A safety light beam crosses the front of a folding machine from one side guard to the other, and this part carries the sensor at each end. The sensor's body is 50 mm square and 16 mm thick, with two through holes for M4 screws, 18 mm ahead of and behind its centre. On the left guard the front hole is 18 mm below the centre and the rear one 18 mm above; on the right, the reverse. Taking that centre as datum, the guard's upright covers the space from 5 mm behind to 25 mm ahead, and a rail runs rearward from it, centred 20 mm higher. Both are 30 mm square steel tube with 2 mm walls, flush on the face that takes the part. The 90 g sensor must keep its aim while the machine shakes. Two for each machine make 120 a year.

The upright alone cannot carry the sensor. One of its screws falls behind the tube, and a 2 mm wall would give M4 fewer than three threads.

A flat plate of S235, 5 mm thick, solves both. It has seven pitches of M4 thread and is stiff enough to hold the aim of a 90 g sensor. It is laser-cut, tapped and welded to the upright, then powder-coated with the guard while the threads are masked.

The plate measures 84 × 60 mm. Its front edge is flush with the upright, 25 mm ahead of the sensor's centre. It reaches 59 mm behind the centre, so it also lies against the rail, and it stands 5 mm above and below the sensor.

The two threads lie on a diagonal, as the sensor's holes do, and go right through. The same plate fits the other side after half a turn in its own plane, with the same face toward the sensor. Turned over, it would have its threads on the wrong diagonal. Corners are rounded to 3 mm, because hands pass here.

The model, in FreeCAD:

```python
"""Light beam plate."""

import FreeCAD as App
import Part
from FreeCAD import Vector

EYE_W = 50
EYE_PLATE_L = 84
EYE_PLATE_T = 5
EYE_HOLES = [(-18, -18), (18, 18)]


plate = Part.makeBox(EYE_PLATE_L, 60, EYE_PLATE_T, Vector(EYE_W / 2 - EYE_PLATE_L, -30, 0))
corners = [e for e in plate.Edges if abs(e.CenterOfMass.z - EYE_PLATE_T / 2) < 1e-6]
plate = plate.makeFillet(3, corners)

for x, y in EYE_HOLES:
    plate = plate.cut(Part.makeCylinder(4 / 2, EYE_PLATE_T, Vector(x, y, 0)))

result = plate
Part.show(result)
```
